The outer panel of a glider's left wing is a thin box, open at the back where the aileron begins. We need the strip that closes it, 200 a year. The panel is 277 mm long, and the strip's rear face stands 0.3 mm ahead of the hinge line. At that face the skins' insides, less glue, are about 2.4 mm apart at the inboard end and 1.1 mm at the outboard end; going forward, the gap widens by roughly 0.17 mm per millimetre. Foam fills the box ahead of it. The inner panel's strip butts against its inboard end, and the solid wing tip against its outboard end. The hinge is tape under the lower skin, and the aileron pulls on that edge with up to 2 N.

At barely 1 mm high outboard, this strip must be stiff along its length and easy to glue, so I choose cedar, routed from a board. Foam this thin would crush under the hinge edge.

It is 6 mm wide. That gives each skin a bond of 6 x 277 = 1,662 mm², ample for 2 N spread along the hinge, and keeps the wood's mass small.

The section is a wedge with a flat bottom for the flat lower skin. The top rises forward with the upper skin, so both skins bear over the full width. The strip also tapers along the span. It is lofted through nine stations, because the wing thins faster towards the tip and a straight taper would leave gaps in the glue. Front and rear faces are plain and upright, and both ends are square for butt joints.

The model, in CadQuery:

```python
"""Left outer rear spar."""

import math
import cadquery as cq

GLUE = 0.15  # bond line to a wing skin or a printed piece
SPAN = 1550
ROOT_X = 40
INNER_L, OUTER_L = 383, 277
INNER_DIHEDRAL, OUTER_DIHEDRAL = 2.5, 5
CRANK_GAP = GLUE  # the inner panel's end is mitred and glued to the outer one
TIP_L = (SPAN / 2 - ROOT_X - (INNER_L + CRANK_GAP) * math.cos(math.radians(INNER_DIHEDRAL))) / math.cos(math.radians(OUTER_DIHEDRAL)) - OUTER_L
PLANFORM = ((0, 137, 14.2, 3.9, 27), (160, 134, 13.9, 3.8, 26), (280, 130, 13.4, 3.7, 25), (383, 124, 12.9, 3.6, 24), (470, 116, 12.1, 3.3, 22.5), (560, 103, 10.8, 2.9, 20),
            (620, 88, 9.3, 2.6, 17.5), (660, 72, 7.7, 2.3, 15.5), (700, 46, 5.4, 2, 12), (724, 21, 3.4, 1.8, 9.5), (INNER_L + OUTER_L + TIP_L, 4, 1.8, 1.6, 8))
MH32 = ((0, 0.387, 1), (0.004, 0.472, 0.84), (0.012, 0.544, 0.72), (0.03, 0.646, 0.555), (0.06, 0.749, 0.39), (0.12, 0.883, 0.215), (0.18, 0.952, 0.113), (0.26, 0.997, 0.035),
        (0.36, 1, 0), (0.48, 0.948, 0), (0.6, 0.849, 0), (0.72, 0.706, 0), (0.84, 0.54, 0), (0.92, 0.415, 0), (1, 0.282, 0))
FLAT_FROM = 8  # the row of MH32 from which the underside is flat
SKIN = 0.47
PARTING_Z, PARTING_ANGLE = 1, 1.9  # the plane in which the skins meet, at the hinge
HINGE_GAP = 0.3
REAR_SPAR_W = 6


def tan(a): return math.tan(math.radians(a))


PANELS = {"inner": (0, INNER_L), "outer": (INNER_L, OUTER_L)}


def faired(keys, rows, key):
    """The row at key, on curves that pass through the given rows and never overshoot them."""
    steps = [b - a for a, b in zip(keys, keys[1:])]
    rates = [[(v - u) / h for u, v in zip(a, b)] for a, b, h in zip(rows, rows[1:], steps)]
    slopes = [rates[0], *([2 * p * q / (p + q) if p * q > 0 else 0 for p, q in zip(a, b)] for a, b in zip(rates, rates[1:])), rates[-1]]
    k = min(max(sum(at <= key for at in keys) - 1, 0), len(steps) - 1)
    t, h = (key - keys[k]) / steps[k], steps[k]
    return [(1 + 2 * t) * (1 - t) ** 2 * a + t * (1 - t) ** 2 * h * p + t * t * (3 - 2 * t) * b + t * t * (t - 1) * h * q
            for a, b, p, q in zip(rows[k], rows[k + 1], slopes[k], slopes[k + 1])]


def spread(a, b, count):
    return [a + (b - a) * k / (count - 1) for k in range(count)]


def inward(points, inset):
    """A clockwise run of plane points, moved inward by inset. Its first and last points have their neighbours given."""
    moved = []
    for before, point, after in zip(points, points[1:], points[2:]):
        a, b = cq.Vector(point) - cq.Vector(before), cq.Vector(after) - cq.Vector(point)
        along = (a.normalized() * b.Length + b.normalized() * a.Length).normalized()
        moved.append((point[0] + inset * along.y, point[1] - inset * along.x))
    return moved


def planform(station):
    return faired([row[0] for row in PLANFORM], PLANFORM, station)[1:]


def wing_section(station, inset=0):
    """Upper and lower points (y, z) from the nose to the hinge gap, inset square to the surface."""
    ahead, thick, hinge, _ = planform(station)
    nose = PARTING_Z + ahead * tan(PARTING_ANGLE)
    upper, lower = [], []
    for u, top, bottom in MH32:
        y = -ahead + u * (ahead - HINGE_GAP)
        upper.append((y, thick * top + (nose - thick * MH32[0][1]) * bottom + (hinge - thick * MH32[-1][1]) * u ** 3))
        lower.append((y, nose * bottom))
    beyond = [(2 * side[-1][0] - side[-2][0], 2 * side[-1][1] - side[-2][1]) for side in (lower, upper)]
    ring = inward([beyond[0], *lower[:0:-1], *upper, beyond[1]], inset)
    lower, upper = ring[len(MH32) - 1::-1], ring[len(MH32) - 1:]
    return upper, lower[:FLAT_FROM] + [(y, inset) for y, _ in lower[FLAT_FROM:]]


def height_at(points, y):
    return faired([p[0] for p in points], points, y)[1]


def skin_stations(panel):
    start, length = PANELS[panel]
    return [(x, start + x) for x in spread(0, length, 9)]


def strip(sections):
    """A strip lofted along x through four- or five-cornered sections."""
    wires = [cq.Wire.makePolygon([cq.Vector(x, y, z) for y, z in corners], close=True) for x, corners in sections]
    return cq.Workplane(obj=cq.Solid.makeLoft(wires))


panel = "outer"

front, floor = -HINGE_GAP - REAR_SPAR_W, SKIN + GLUE
end = PANELS[panel][1] - (0.15 if panel == "inner" else 0)
tops = [(min(x, end), wing_section(station, SKIN + GLUE)[0]) for x, station in skin_stations(panel)]

result = strip([(x, [(front, floor), (-HINGE_GAP, floor), (-HINGE_GAP, height_at(top, -HINGE_GAP)), (front, height_at(top, front))]) for x, top in tops])
```
